- Joins four winding ends to a six-pin plug socket at the rear of a stepper motor.
- Datum: motor's axis; the socket looks along −y.
- Socket: six pins 0.5 mm square at 2 mm pitch, row at y = −21.2; body 14.4 mm wide.
- Support: two plastic pegs, 1.5 mm across, at x = ±7.19, y = −17.37, later headed to 2.6 mm.
- Wires: four, 0.4 mm thick, rise from the winding on the axis's side and are soldered on the far face.
- Room: the housing's opening is 16.1 mm wide at the board, beyond y = −19; the housing's hub reaches 13.6 mm from the axis; between support and housing, 1.1 mm of thickness at the opening's rim, which lies beyond x = ±6.8 and y = −23.8, and 2.4 mm inside it, less 0.25 mm for an insulating film.
- 1.68 A a phase; 500 V AC test to the housing.
- Indoors, near a winding at 120 °C.
- 500,000 a year.

The board only connects, so it is plain FR4, 1 mm thick, etched, drilled and routed.

A tongue 15.2 mm wide carries the socket through the housing's opening and ends 25 mm from the axis. The peg holes, 1.7 mm across, would break out of the tongue's sides. The board therefore widens to 20.4 mm at its inner edge, and sloping shoulders keep material round them. That edge lies at y = −15.7, clear of the hub.

Four notches, 1 mm wide and 1.6 mm deep, are cut into the inner edge at x = ±1.6 and ±4.8. Each takes one wire and holds it in place for soldering, so nobody has to thread a wire through a hole.

The pin holes are 0.75 mm, since a 0.5 mm square pin measures 0.71 mm across its corners.

Bare laminate would join nothing, so the far face carries 35 µm copper: a ring 1.35 mm across round each pin hole, four lands 1.4 mm wide and 2 mm long, centred at y = −18.9 in line with the notches, and tracks 1 mm wide from the lands at x = ±1.6 and ±4.8 to the pins at x = ±1 and ±5 on the same side. Over the housing's rim, only 0.065 mm of air would part copper from metal in the 500 V test. The copper therefore ends at x = ±5.68 and y = −21.88, at least 1.1 mm short of the rim.

CAD program (build123d, mm):

```python
"""Board."""

import math
from build123d import *

POLES = 8
POLE_ANGLE = 360 / POLES
LEDGE_END = 25
PILLAR_R = 18.8
SOCKET_ANGLE = 270
PEG_ANGLES = [SOCKET_ANGLE + side * POLE_ANGLE / 2 for side in (-1, 1)]
WAYS = 6
WAY_PITCH = 2
PIN_ROW = 21.2
WAY_X = [(k - (WAYS - 1) / 2) * WAY_PITCH for k in range(WAYS)]
BOARD_T, BOARD_W = 1, 15.2
BOARD_INNER, BOARD_EARS, EAR_TIP = 15.7, 20.4, 0.6
PIN_HOLE_D, PEG_HOLE_D = 0.75, 1.7
NOTCH_W = 1
NOTCH_END = 17.3
LAND_X = {1: -4.8, 3: -1.6, 4: 1.6, 6: 4.8}  # by way: A-, B-, A+, B+
LAND_W, LAND_L, LAND_Y = 1.4, 2, 18.9
COPPER_T, RING_D, TRACK_W = 0.035, 1.35, 1


def polar(r, angle):
    return r * math.cos(math.radians(angle)), r * math.sin(math.radians(angle))


def rounded(corners, closed):
    """Lines and tangent arcs through corners, each a point and a radius."""
    spans = []
    for k, (point, radius) in enumerate(corners):
        if not radius:
            spans.append((point, None, point))
            continue
        back, on = (corners[k - 1][0] - point).normalized(), (corners[(k + 1) % len(corners)][0] - point).normalized()
        half = math.radians(back.get_angle(on)) / 2
        reach = radius / math.tan(half)
        spans.append((point + back * reach, point + (back + on).normalized() * (radius / math.sin(half) - radius), point + on * reach))
    edges = []
    for k, (start, middle, end) in enumerate(spans):
        if middle is not None:
            edges.append(Edge.make_three_point_arc(start, middle, end))
        if closed or k < len(spans) - 1:
            edges.append(Edge.make_line(end, spans[(k + 1) % len(spans)][0]))
    return Wire(edges)


def outline(corners):
    """A face that looks up, within corners (x, y) or (x, y, radius)."""
    area = sum(a[0] * b[1] - b[0] * a[1] for a, b in zip(corners, corners[1:] + corners[:1]))
    return Face(rounded([(Vector(x, y), sum(radius)) for x, y, *radius in corners[::1 if area > 0 else -1]], closed=True))


PEG_PLACES = [polar(PILLAR_R, angle) for angle in PEG_ANGLES]


def board_corners():
    ear = BOARD_INNER + (BOARD_EARS - BOARD_W) / 2 + EAR_TIP
    right = [(BOARD_W / 2, -LEDGE_END, 0.5), (BOARD_W / 2, -ear, 1), (BOARD_EARS / 2, -BOARD_INNER - EAR_TIP, 0), (BOARD_EARS / 2, -BOARD_INNER, 0)]
    return right + [(-x, y, r) for x, y, r in reversed(right)]


def board_outline():
    with BuildSketch() as sketch:
        add(outline(board_corners()))
        with Locations(*[(x, -BOARD_INNER) for x in LAND_X.values()]):
            SlotOverall(2 * (NOTCH_END - BOARD_INNER), NOTCH_W, rotation=90, mode=Mode.SUBTRACT)
    return sketch.sketch


def copper_outline():
    """A ring round each pin hole, and a land for each wire with a track to its pin, all clear of the housing's rim."""
    with BuildSketch() as sketch:
        with Locations(*[(x, -PIN_ROW) for x in WAY_X]):
            Circle(RING_D / 2)
        with Locations(*[(x, -LAND_Y) for x in LAND_X.values()]):
            Rectangle(LAND_W, LAND_L)
        for way, x in LAND_X.items():
            pin, run = WAY_X[way - 1], PIN_ROW - LAND_Y
            half = TRACK_W / 2 * math.hypot(pin - x, run) / run  # measured along x, as the track slants
            add(outline([(x - half, -LAND_Y), (x + half, -LAND_Y), (pin + half, -PIN_ROW), (pin - half, -PIN_ROW)]))
    return sketch.sketch


with BuildPart() as board:
    extrude(board_outline(), BOARD_T)
    # Copper on the far face, which lies at z = 0; the socket stands on the other
    extrude(copper_outline(), COPPER_T, dir=(0, 0, -1))
    with Locations(*[(x, -PIN_ROW) for x in WAY_X]):
        Hole(PIN_HOLE_D / 2)
    with Locations(*PEG_PLACES):
        Hole(PEG_HOLE_D / 2)

result = board.part
```
